- Closes the mouth of a scrubber's dirty-water tank, and is lifted off by hand every day for rinsing.
- Datum: the neck's top face at z = 0.
- Neck: 210 × 152 mm outside at its foot, 22 mm lower, with 40 mm corner radii; it leans in by 2°, and its top edge is rounded by 6 mm. Its mouth is 172 × 114 mm.
- A foam gasket, 5 mm thick when free, lies on the neck and is glued to the cover. The middle of its ring measures 190 × 132 mm.
- A sieve hangs in the mouth; its inner walls stand 3 mm inside the mouth's edge. Its rim lies on the neck, 3.2 mm high and reaching 3.5 mm out beyond that edge, and stops the cover once the gasket is squeezed that far.
- A blower holds the tank at up to 17 kPa below the air outside.
- Above the cover, hinge parts of the machine's lid come down to z = 20. At the rear a hinge bracket reaches down to z = -5, 8.6 mm behind the neck's foot.
- Dirty water and cleaning agents, wet gloves, now and then a drop on the floor.
- 1,500 a year.

The vacuum can do the clamping: 17 kPa over 190 × 132 mm draws the cover down with about 420 N. So it needs no latch and simply lifts off when the blower stops.

The same force bends the roof. A plain 3 mm plate would sag by several millimetres, so five ribs, 9.5 mm high and 30 mm apart, run across the short way. Each carries 0.51 N/mm over 132 mm, about 1.1 N m, which gives roughly 14 MPa at its edge. The ribs end inside the sieve's walls.

A skirt reaches 5 mm down round the neck with just under 2 mm of play, and centres the gasket. At the front a tab 60 mm wide stands out about 18 mm for a gloved finger. With the gasket free, the top is at z = 8, clear of the hinge parts above it. At the rear the skirt stands 3.7 mm out beyond the neck's foot, which leaves 4.9 mm to the hinge bracket, and still about 3 mm when the cover sits as far back as its play allows. ABS takes the water and the drops, and moulding forms ribs, skirt and tab together. Some cleaning agents crack ABS that stays under stress, and the ribs' stretched edges hang over the dirty water: before the mould is cut, a loaded sample must stand in the agents that the machine will use.

CAD program (build123d, mm):

```python
"""Tank cover, drawn where it sits in the machine: the neck's top face, the brief's z = 0, is at z = 582 here, and the front is toward -y. Its skirt centres it on the neck, the vacuum draws it down on its gasket, ribs bear the 420 N of it, and a finger tab lifts it."""

import math
from build123d import *

WALL = 3  # roof and tab
TAPER = math.tan(math.radians(1))
RIB_TAPER = math.tan(math.radians(0.6))
NECK, NECK_Z, LAND = (-144, 66, -336, -184, 40), 582, 19  # the mouth lies LAND inside the neck: it takes a hand and a rinsing hose
ADD = Mode.ADD
CUT = Mode.SUBTRACT
X, Y, Z = Vector(1, 0, 0), Vector(0, 1, 0), Vector(0, 0, 1)


def across(axis, at):
    """Sketch plane square to an axis: "x" has (y, z), "y" has (x, z), "z" has (x, y)."""
    return {"x": Plane.YZ.offset(at), "y": Plane.XZ.offset(-at), "z": Plane.XY.offset(at)}[axis]


def grown(corners, by, closed=True):
    """Corners (u, v, radius) of an outline moved outward, or of an open line moved to its left."""
    points, moved = [Vector(c[0], c[1]) for c in corners], []
    hand = -1 if closed and sum(a.cross(b).Z for a, b in zip(points, points[1:] + points[:1])) > 0 else 1
    for k, (point, corner) in enumerate(zip(points, corners)):
        before, after = (point - points[k - 1]).normalized(), (points[(k + 1) % len(points)] - point).normalized()
        if not closed:
            before, after = (after, after) if k == 0 else (before, before) if k == len(points) - 1 else (before, after)
        shift = Z.cross(before + after) * (hand * by / (1 + before.dot(after)))
        radius = corner[2] if len(corner) > 2 else 0
        moved.append((point.X + shift.X, point.Y + shift.Y, radius and max(radius - hand * by * math.copysign(1, before.cross(after).Z), 0.5)))
    return moved


def outline(corners, plane=Plane.XY, grow=0, closed=True):
    """A wire through corners (u, v, radius), rounded where a radius is given."""
    corners = grown(corners, grow, closed)
    points, turns, edges = [Vector(c[0], c[1]) for c in corners], [], []
    for k, (point, (_, _, radius)) in enumerate(zip(points, corners)):
        back, on = (points[k - 1] - point).normalized(), (points[(k + 1) % len(points)] - point).normalized()
        half = math.radians(back.get_angle(on)) / 2
        reach = radius / math.tan(half)
        turns.append([point + back * reach, point + (back + on).normalized() * (radius / math.sin(half) - radius), point + on * reach] if reach > 1e-6 else [point])
    for turn, following in zip(turns, turns[1:] + turns[:1] * closed + [None] * (not closed)):
        if len(turn) == 3:
            edges.append(Edge.make_three_point_arc(*turn))
        if following and (following[0] - turn[-1]).length > 1e-5:
            edges.append(Edge.make_line(turn[-1], following[0]))
    return Wire(edges).moved(plane.location)


def oblong(u0, u1, v0, v1, r=0):
    return [(u0, v0, r), (u1, v0, r), (u1, v1, r), (u0, v1, r)]


def centred(u, v, width, height, r=0):
    return oblong(u - width / 2, u + width / 2, v - height / 2, v + height / 2, r)


def prism(corners, axis, start, end, mode=ADD, grow=0):
    """Extrudes an outline along an axis."""
    extrude(Face(outline(corners, across(axis, start), grow)), amount=end - start, dir={"x": X, "y": Y, "z": Z}[axis], mode=mode)


def tapered(corners, axis, stations, ruled=True):
    """A solid through copies of an outline, each (place along the axis, growth)."""
    return Solid.make_loft([outline(corners, across(axis, at), grow) for at, grow in stations], ruled)


def drafted(corners, axis, start, end, mode=ADD, grow=0, slope=TAPER):
    """A prism that narrows from start to end, so that it leaves its mould."""
    add(tapered(corners, axis, sorted([(start, grow), (end, grow - slope * abs(end - start))])), mode=mode)


GASKET_T = 5

under, low, middle = NECK_Z + GASKET_T, NECK_Z - 5, (NECK[0] + NECK[1]) / 2
with BuildPart() as cover:
    drafted(oblong(*NECK), "z", low, under + WALL, grow=3.7)
    fillet(cover.edges().group_by(Axis.Z)[-1], 2)
    prism(centred(middle, NECK[2] - 2, 60, 40, 10), "z", low, low + WALL)
    drafted(oblong(*NECK), "z", low, under, CUT, 1.2)
    fillet(cover.edges().filter_by_position(Axis.Z, under - 0.01, under + 0.01), WALL / 2)
    for k in range(-2, 3):
        drafted(oblong(middle + 30 * k - 1, middle + 30 * k + 1, NECK[2] + LAND + 5, NECK[3] - LAND - 5), "z", under, low + 0.5, slope=RIB_TAPER)

result = cover.part
```
